Needed: the seat under the upright servo in each hip of a walking robot. It also carries the lower pivot and fixes the leg to the body. Origin on the servo's shaft, z up, x away from the body, mm.

- Case: x −16.7 to 6.1, y ±6, underside z = −13, up to 65 °C. Its lead leaves at x = 6.1, z = −7.5.
- Two M2 × 30 pan head screws at (−5.3, ±8.2) run up to nuts at z = 13.2 to 14.8.
- Pivot pin, 4 × 6, on the shaft's line, z −19 to −13, held without play. Side load 5 N, 17 N at stall.
- The yoke turns below z = −16.3, and also passes in front of the seat, 13.5 from the shaft's line.
- Body plate: upper face z = −16, ending at x = −16. Two lugs on it, 6.2 apart and 6 high, span x −22.7 to −18.4. A level 2 mm screw crosses them at x = −20.5, z = −13, pulling up to 33 N.
- Three leads are tied down beside x = −13.5, on the −y side, with a 2.5 tie.

120 a year.

The case's heat rules out PLA, so this is solid ABS. It is printed pocket up, so that the clamp for the pin bends along the layers.

A 3 mm floor and walls 3 mm high hold the foot of the servo, with two lands that bear on its flanks. Lobes beside them take the clamp screws. Their heads are sunk 1.8 mm, clear of the yoke.

The pin goes in from the pocket into a reamed 4 mm bore, where servo and yoke shut it in. A 1 mm slit runs from the bore to the nose, and a cross screw at x = 8.5 closes it. The pocket walls stop short of these jaws, so they can move. At 17 N, acting 1.7 mm below the floor, the bore's edge bears about 12 MPa, a third of ABS's strength.

A 6 mm tongue fits between the lugs with 0.1 mm a side. Behind its screw are 1.35 mm of plastic: 33 N over two shear planes of 8 mm² is 2 MPa. An eye on the −y side takes the cable tie.

The model, in build123d:

```python
"""Hip bottom."""

import math
from build123d import *

LEAD_IN = 0.4
CLEAR_D = 2.2
PILOT_D = 1.7
HEAD_SEAT_D = 4.2
PIN_D = 4
PIN_LEAD_IN = 0.3
CASE_L, CASE_W, CASE_X = 22.8, 12, -5.3
CASE_BOTTOM = -13
CASE_END = CASE_X + CASE_L / 2
POCKET_PLAY = 0.15
LAND_L = 5  # lands in the pocket bear on the case without play, so that the tray neither rocks nor twists under its screws
HALF_L = 32
HALF_W = 20.5
HALF_NOSE = CASE_X + HALF_L / 2
CLAMP_Y = 8.2
TRAY_BOTTOM, TRAY_TOP, TRAY_W, TRAY_TAIL = -16, -10, 15.4, -18.3
LOBE_L, CLAMP_SEAT = 10, -14.2  # the lobes are as deep as the tray on both sides of the clamp screws' heads
WALL_END = CASE_END + POCKET_PLAY - 1.5  # the pocket's walls stop short of the jaws
JAW_W, JAW_ROOT, JAW_ROOT_R, SLIT_W = 10, 5.3, 1.2, 1  # the slit ends in the pin's bore, clear of the clamp screws' line
LOCK_X, LOCK_Z = 8.5, -13
TIE_X = -13.5
TIE_SLOT = (3, 1.3)
TIE_BAR = 1.8
TONGUE_W = 6
TONGUE_END = -22.7
ROOT_SCREW_X = -20.5
BOTH = (1, -1)


def outline(points, mode=Mode.ADD):
    """A polygon in the open sketch, whichever way round its points run."""
    area = sum(a[0] * b[1] - a[1] * b[0] for a, b in zip(points, points[1:] + points[:1]))
    return Polygon(*(points if area > 0 else points[::-1]), align=None, mode=mode)


def flipped(points, x=1, y=1):
    return [(x * a, y * b) for a, b in points]


def from_half(half):
    return half + [(x, -y) for x, y in half[::-1] if y]


def cross_hole(x, z, d, y0, y1):
    """A hole along y in the open part."""
    with Locations((x, (y0 + y1) / 2, z)):
        Cylinder(d / 2, abs(y1 - y0), rotation=(90, 0, 0), mode=Mode.SUBTRACT)


def lands(foot, mouth):
    """In the open part: a land on each flank of the case beside the clamp screws, with a lead-in at the mouth."""
    flank, wall = CASE_W / 2, CASE_W / 2 + POCKET_PLAY
    with BuildSketch(Plane.YZ.offset(CASE_X)) as section:
        for side in BOTH:
            outline(flipped([(wall, foot), (flank, foot), (flank, mouth + math.copysign(2 * POCKET_PLAY, foot - mouth)), (wall, mouth)], x=side))
    extrude(section.sketch, LAND_L / 2, both=True)


def servo_tray(lobe_front):
    """The pocket that one servo stands in, with a lobe for each clamp screw and a slit clamp for the pivot pin under its shaft."""
    with BuildPart() as tray:
        with BuildSketch(Plane.XY.offset(TRAY_BOTTOM)) as plan:
            outline(from_half([(TRAY_TAIL, TRAY_W / 2), (WALL_END, TRAY_W / 2), (JAW_ROOT, TRAY_W / 2 - 1), (JAW_ROOT, JAW_W / 2), (HALF_NOSE, JAW_W / 2)]))
            fillet([v for v in plan.vertices() if math.dist((v.X, abs(v.Y)), (JAW_ROOT, JAW_W / 2)) < 0.01], JAW_ROOT_R)
            fillet(plan.vertices().group_by(Axis.X)[-1], 0.8)
            outline(from_half([(CASE_X - LOBE_L / 2, HALF_W / 2), (lobe_front, HALF_W / 2)]))
        extrude(amount=TRAY_TOP - TRAY_BOTTOM)
        with BuildSketch(Plane.XY.offset(TRAY_BOTTOM)):  # seats for the clamp screws' heads
            with Locations(*[(CASE_X, side * HALF_W / 2) for side in BOTH]):
                SlotCenterToCenter(HALF_W - 2 * CLAMP_Y, HEAD_SEAT_D, rotation=90)
        extrude(amount=CLAMP_SEAT - TRAY_BOTTOM, mode=Mode.SUBTRACT)
        with BuildSketch(Plane.XY.offset(CASE_BOTTOM)):
            with Locations((CASE_X, 0)):
                Rectangle(CASE_L + 2 * POCKET_PLAY, CASE_W + 2 * POCKET_PLAY)
            outline(from_half([(WALL_END, HALF_W / 2), (CASE_END + POCKET_PLAY, HALF_W / 2)]))
        extrude(amount=TRAY_TOP - CASE_BOTTOM, mode=Mode.SUBTRACT)
        rim = tray.edges().group_by(Axis.Z)[-1].filter_by_position(Axis.Y, -CASE_W / 2 - 0.2, CASE_W / 2 + 0.2)
        chamfer(rim.filter_by_position(Axis.X, TRAY_TAIL + 1, 0), LEAD_IN)
        lands(CASE_BOTTOM, TRAY_TOP - LEAD_IN)
        with Locations((0, 0, CASE_BOTTOM)):  # the pin goes in from the pocket, so that its bore bears right down to the face over the yoke
            CounterSinkHole(PIN_D / 2, PIN_D / 2 + PIN_LEAD_IN, counter_sink_angle=90)
        with BuildSketch(Plane.XY.offset(TRAY_BOTTOM)):
            Rectangle(HALF_NOSE, SLIT_W, align=(Align.MIN, Align.CENTER))
        extrude(amount=TRAY_TOP - TRAY_BOTTOM, mode=Mode.SUBTRACT)
        cross_hole(LOCK_X, LOCK_Z, CLEAR_D, -JAW_W / 2, 0)
        cross_hole(LOCK_X, LOCK_Z, PILOT_D, 0, JAW_W / 2)
        with Locations(*[(CASE_X, side * CLAMP_Y, TRAY_TOP) for side in BOTH]):
            Hole(CLEAR_D / 2)
    return tray.part


with BuildPart() as bottom:
    add(servo_tray(WALL_END))
    with BuildSketch(Plane.XY.offset(TRAY_BOTTOM)):  # eye for the tie round the leg's three leads
        with Locations((TIE_X, -TRAY_W / 2)):
            Rectangle(TIE_SLOT[0] + 2 * TIE_BAR, TIE_SLOT[1] + TIE_BAR, align=(Align.CENTER, Align.MAX))
            Rectangle(*TIE_SLOT, align=(Align.CENTER, Align.MAX), mode=Mode.SUBTRACT)
    extrude(amount=TRAY_TOP - TRAY_BOTTOM)
    with BuildSketch(Plane.XY.offset(TRAY_BOTTOM)) as tongue:  # between the lugs of the bottom plate
        outline(from_half([(TONGUE_END, TONGUE_W / 2), (TRAY_TAIL, TONGUE_W / 2)]))
        chamfer(tongue.vertices().group_by(Axis.X)[0], LEAD_IN)
    extrude(amount=TRAY_TOP - TRAY_BOTTOM)
    cross_hole(ROOT_SCREW_X, LOCK_Z, PILOT_D, -TONGUE_W / 2, TONGUE_W / 2)

result = bottom.part
```
